- Job: bolt a stepper motor to its machine, hold the front bearing, and centre it on the stator.
- Datum: the mounting face, on the shaft axis; distances run rearward.
- Machine: 38.1 mm bore for a pilot 1.6 mm high; four M5 screws on a 47.14 mm square, heads 8.5 mm across; face at most 57 mm square.
- Stator: its end face at 10 mm; bore 35 mm. The rotor's radial gap is only 0.075 mm.
- Bearing: 22 mm across, from 2 to 9 mm. It brings 119 N radial and at most 32 N forward.
- Shaft: 8 mm thick up to 0.8 mm in front of the mounting face, 6.35 mm beyond.
- Coil ends: an octagon 51.6 mm across flats outside a 37.2 mm circle, standing 5.6 mm forward of the stator.
- Four M3 tie screws on a 32 × 50 mm rectangle; heads 5.5 × 2 mm, which must lie below the mounting face.
- Quantity: 200,000 a year.

At 200,000 a year a hollow part like this is die-cast, in A380, with about 0.4 mm of stock where it is turned.

The small rotor gap decides the machining. The 34.97 mm spigot and the 22 mm bearing pocket are turned in one chucking, so the cap sits at most 0.015 mm off the stator's axis. The ring behind the spigot is set back 0.3 mm, so that only the cap's outer rim seats on the stator. The pocket floor at 2 mm takes the forward thrust, and a relief keeps the inner ring off it.

The hollow for the coil ends is 6.5 mm deep, 0.9 mm more than they need. A cored groove between spigot ring and bearing hub avoids a thick lump of metal.

The flange is 4.8 mm thick. Behind it the corners are scalloped for the M5 heads. The tie screws' recesses are 2.4 mm deep and open to the flange's edge, so the heads lie 0.4 mm under the face.

The model, in CadQuery:

```python
"""Front cap. The origin is on the shaft axis at the stator's end face; z runs forward, to the mounting face at z = 10."""

from math import cos, radians, tan
import cadquery as cq

FRAME, FLANGE_T, FLANGE_R = 56.4, 4.8, 3
MOUNT_PITCH, MOUNT_D = 47.14, 5.1
PILOT_D, PILOT_H = 38.1, 1.6
FRONT_L, STACK_L, REAR_L = 10, 34.5, 11.5
LOBE_SPAN, LOBE_R, SCALLOP_R = 38, 3, 5
TIE_X, TIE_Y, TIE_HOLE = 32, 50, 3.4
RECESS_D, RECESS_H, SHAFT_HOLE = 6.6, 2.4, 10
STOCK, DRAFT_OUT, DRAFT_IN, CAST_R, EDGE = 0.4, 1.5, 3, 0.8, 0.3
ROOM_FLAT = 26.4
ROOM_R = 1.5
FRONT_ROOM = 6.5
SPIGOT_H, SPIGOT_WALL, SPIGOT_PLAY = 1.3, 1.5, 0.03  # centres the cap in the stator's bore
HUB_TOP, HUB_WALL, LEDGE_D, RELIEF = 1, 1.8, 17, 0.4  # bearing hub
POLES = 8
BORE = 35
HALF_POLE = 180 / POLES
CORE_L = 13.5
MAGNET_T = 2.5
SPACER_L = 3.5
BEARING_D = 22
BEARING_W = 7
CHAMFER = 0.5
PARTING = FRONT_L - FLANGE_T
SPIGOT_D = BORE - SPIGOT_PLAY
ROTOR_L = 2 * CORE_L + MAGNET_T
MIDDLE_AT = FRONT_L + STACK_L / 2
ROTOR_AT = MIDDLE_AT - ROTOR_L / 2
FRONT_BEARING_AT = ROTOR_AT - SPACER_L - BEARING_W
FRONT_POCKET = FRONT_L - FRONT_BEARING_AT


def slope(angle):
    return tan(radians(angle))


def drafted(sketch, base, end, angle):
    """A prism that has the sketch's size at the height base and narrows toward the height end."""
    plane = cq.Plane(origin=(0, 0, base), xDir=(1, 0, 0), normal=(0, 0, end - base))
    return cq.Workplane(plane).placeSketch(sketch).extrude(abs(end - base), taper=angle)


def scalloped():
    """The outline that the cap shares with the stator."""
    a, b = FRAME / 2, LOBE_SPAN / 2
    return (
        cq.Sketch()
        .polygon([(a, -b), (a, b), (b, b), (b, a), (-b, a), (-b, b), (-a, b),
                  (-a, -b), (-b, -b), (-b, -a), (b, -a), (b, -b), (a, -b)])
        .vertices(cq.selectors.BoxSelector((-b - 1, -b - 1, -1), (b + 1, b + 1, 1)))
        .fillet(SCALLOP_R)
        .reset()
        .vertices(">X or <X or >Y or <Y")
        .fillet(LOBE_R)
        .reset()
    )


def octagon(flat):
    return cq.Sketch().regularPolygon(flat / cos(radians(HALF_POLE)), POLES, angle=HALF_POLE)


def coil_room(depth):
    """The hollow of a cap: an octagon round the spigot ring, and a groove between ring and bearing hub."""
    outside = SPIGOT_D / 2 + STOCK
    inside = SPIGOT_D / 2 - SPIGOT_WALL
    hub = BEARING_D / 2 + HUB_WALL
    height = depth + SPIGOT_H
    ring = cq.Solid.makeCone(outside, outside + height * slope(DRAFT_OUT), height, cq.Vector(0, 0, -SPIGOT_H))
    room = (
        cq.Workplane("XY", origin=(0, 0, -STOCK))
        .placeSketch(octagon(ROOM_FLAT).vertices().fillet(ROOM_R).reset())
        .extrude(depth + STOCK, taper=DRAFT_IN)
        .cut(cq.Workplane(obj=ring))
        .edges(">Z")
        .fillet(CAST_R)
    )
    groove = (
        cq.Workplane("XZ")
        .polyline([(0, -SPIGOT_H), (inside, -SPIGOT_H), (inside - height * slope(DRAFT_IN), depth),
                   (hub + (depth - HUB_TOP) * slope(DRAFT_IN), depth), (hub, HUB_TOP), (0, HUB_TOP)])
        .close()
        .revolve(360, (0, 0, 0), (0, 1, 0))
        .edges(">Z")
        .fillet(CAST_R)
    )
    return room.union(groove)


def cored_pocket(depth):
    """The bearing pocket as cast, with a relief for the inner ring and the shaft's hole."""
    r, floor = BEARING_D / 2 - STOCK, depth - STOCK
    return (
        cq.Workplane("XZ")
        .polyline([(0, HUB_TOP), (r + STOCK / 4, HUB_TOP),
                   (r + STOCK / 4 - (floor - HUB_TOP) * slope(DRAFT_IN), floor),
                   (LEDGE_D / 2, floor), (LEDGE_D / 2, depth + RELIEF), (SHAFT_HOLE / 2, depth + RELIEF),
                   (SHAFT_HOLE / 2, REAR_L + 1), (0, REAR_L + 1)])
        .close()
        .revolve(360, (0, 0, 0), (0, 1, 0))
    )


def turned_inside(depth):
    """What one chucking takes off a cap: rim, spigot, and the pocket for a 608 bearing."""
    r, s = BEARING_D / 2, SPIGOT_D / 2
    rim = (
        cq.Workplane("XZ")
        .polyline([(s - EDGE, -SPIGOT_H), (FRAME, -SPIGOT_H), (FRAME, 0), (s + 1, 0), (s + 1, EDGE), (s, EDGE),
                   (s, EDGE - SPIGOT_H)])
        .close()
        .revolve(360, (0, 0, 0), (0, 1, 0))
    )
    pocket = (
        cq.Workplane("XZ")
        .polyline([(0, HUB_TOP), (r + EDGE, HUB_TOP), (r, HUB_TOP + EDGE), (r, depth), (0, depth)])
        .close()
        .revolve(360, (0, 0, 0), (0, 1, 0))
    )
    return rim.union(pocket)


def spigot_ring():
    r = SPIGOT_D / 2 + STOCK
    return cq.Workplane(
        obj=cq.Solid.makeCone(r, r + SPIGOT_H * slope(DRAFT_OUT), SPIGOT_H, cq.Vector(0, 0, -SPIGOT_H))
    )


def screw_recess():
    """Takes a tie screw's head below the mounting face, and is open to the flange's edge."""
    sketch = cq.Sketch().slot(RECESS_D, RECESS_D, angle=90)
    return drafted(sketch, FRONT_L + STOCK, FRONT_L - RECESS_H, DRAFT_IN).edges("<Z").fillet(CHAMFER)


def front_casting():
    flange = (
        cq.Workplane("XY", origin=(0, 0, PARTING))
        .placeSketch(cq.Sketch().rect(FRAME, FRAME).vertices().fillet(FLANGE_R).reset())
        .extrude(FLANGE_T + STOCK, taper=DRAFT_OUT)
        .edges(">Z")
        .fillet(CAST_R)
    )
    pilot = cq.Workplane("XY", origin=(0, 0, FRONT_L)).circle(PILOT_D / 2 + STOCK).extrude(PILOT_H)
    recess = screw_recess().val()
    recesses = (
        cq.Workplane("XY")
        .rarray(TIE_X, TIE_Y + RECESS_D, 2, 2)
        .eachpoint(lambda loc: recess.moved(loc))
    )
    # Cored leads for the mounting holes
    r = MOUNT_D / 2 - STOCK / 2
    lead = cq.Solid.makeCone(
        r - (FLANGE_T + STOCK) * slope(DRAFT_IN), r, FLANGE_T + STOCK, cq.Vector(0, 0, PARTING)
    )
    leads = (
        cq.Workplane("XY")
        .rarray(MOUNT_PITCH, MOUNT_PITCH, 2, 2)
        .eachpoint(lambda loc: lead.moved(loc))
    )
    return (
        flange
        .union(drafted(scalloped(), PARTING, -STOCK, DRAFT_OUT))
        .union(pilot)
        .union(spigot_ring())
        .cut(coil_room(FRONT_ROOM))
        .cut(cored_pocket(FRONT_POCKET))
        .cut(recesses)
        .cut(leads)
    )


r, top = PILOT_D / 2, FRONT_L + PILOT_H
# NEMA 23 mounting face and pilot
turned_face = (
    cq.Workplane("XZ")
    .polyline([(r, FRONT_L), (FRAME, FRONT_L), (FRAME, top), (r - EDGE, top), (r, top - EDGE)])
    .close()
    .revolve(360, (0, 0, 0), (0, 1, 0))
)
cap = (
    front_casting()
    .cut(turned_inside(FRONT_POCKET))
    .cut(turned_face)
    .copyWorkplane(cq.Workplane("XY", origin=(0, 0, top)))
    .rarray(MOUNT_PITCH, MOUNT_PITCH, 2, 2)
    .hole(MOUNT_D)
    .copyWorkplane(cq.Workplane("XY", origin=(0, 0, top)))
    .rarray(TIE_X, TIE_Y, 2, 2)
    .hole(TIE_HOLE)
)

result = cap
```
